A drone's satellite receiver stands on a short mast above one arm, and this part holds the mast. The arm is an octagonal tube 36 mm across flats with one flat facing up; it must not be drilled, and its outer end is open when the part goes on. The mast is a 12 mm tube with a 10 mm bore, upright over the arm's axis, with its lower end 31 mm above that axis. A thin four-wire lead comes down inside the mast and has to leave toward the hub. Allow for a 10 N sideways shock acting 100 mm above the arm's axis. It works outdoors, and 30 a year are needed.

With no holes allowed in the arm, I clamp round it. An octagonal band 3 mm thick and 14 mm wide can't turn on the flats. It is split at one side between two ears, and an M3 screw draws in the 1.5 mm gap.

A 16 mm riser stands on the band. Its upper 13 mm is a 12.3 mm socket, so the mast slides in and is bonded. Below that the bore narrows to 10 mm, which gives the mast a ledge to stand on at 31 mm. A 6 mm wide slot under the ledge lets the lead out toward the hub.

The shock gives 10 N x 79 mm = 0.8 N m at the foot of the riser, only a few MPa even with the slot.

At 30 a year, sintered PA12 makes band, socket and slot in one piece without a mould. I print it so that the band flexes in the plane of the layers.

The part in CadQuery (millimetres):

```python
"""Mast foot."""

import math

import cadquery as cq

SLIP = 0.3  # play of a tube in a sintered socket, on the diameter
CLEAR = {2.5: 2.7, 3: 3.4, 4: 4.5, 5: 5.3}  # clearance holes
INNER_FLATS = 36
MAST_D = 12
MAST_WALL = 1
MAST_BOTTOM = 31
MAST_TOP = 86
MAST_BAND, MAST_EAR_Y, MAST_EAR_HALF = 14, -25, 5


def rod(d, start, length):
    """A round bar standing on a point."""
    return cq.Workplane("XY", origin=start).circle(d / 2).extrude(length)


def block(xs, ys, zs):
    """A square block between limits."""
    return cq.Workplane("XY", origin=(xs[0], ys[0], zs[0])).box(
        xs[1] - xs[0], ys[1] - ys[0], zs[1] - zs[0], centered=False
    )


def octagon(flats, half_length):
    """A length of the inner arm's section, lying along x with flats up and down."""
    a = flats / 2
    c = a * math.tan(math.radians(22.5))
    points = [(a, -c), (a, c), (c, a), (-c, a), (-a, c), (-a, -c), (-c, -a), (c, -a)]
    return cq.Workplane("YZ").polyline(points).close().extrude(half_length, both=True)


band = INNER_FLATS + 6
foot = (
    octagon(band, MAST_BAND / 2)
    .union(block((-MAST_BAND / 2, MAST_BAND / 2), (MAST_EAR_Y - 4, 0), (-MAST_EAR_HALF, MAST_EAR_HALF)))
    .union(rod(MAST_D + 4, (0, 0, 0), MAST_BOTTOM + 13))
    .cut(octagon(INNER_FLATS, MAST_BAND))
    .cut(block((-MAST_BAND, MAST_BAND), (MAST_EAR_Y - 4, 0), (-0.75, 0.75)))
    .cut(rod(CLEAR[3], (0, MAST_EAR_Y, -MAST_EAR_HALF), 2 * MAST_EAR_HALF))
    .cut(rod(MAST_D + SLIP, (0, 0, MAST_BOTTOM), MAST_TOP - MAST_BOTTOM))
    .cut(rod(MAST_D - 2 * MAST_WALL, (0, 0, band / 2), MAST_BOTTOM - band / 2))
    .cut(block((-MAST_BAND, 0), (-3, 3), (band / 2, MAST_BOTTOM - 1)))  # the lead leaves toward the hub
)

result = foot
```
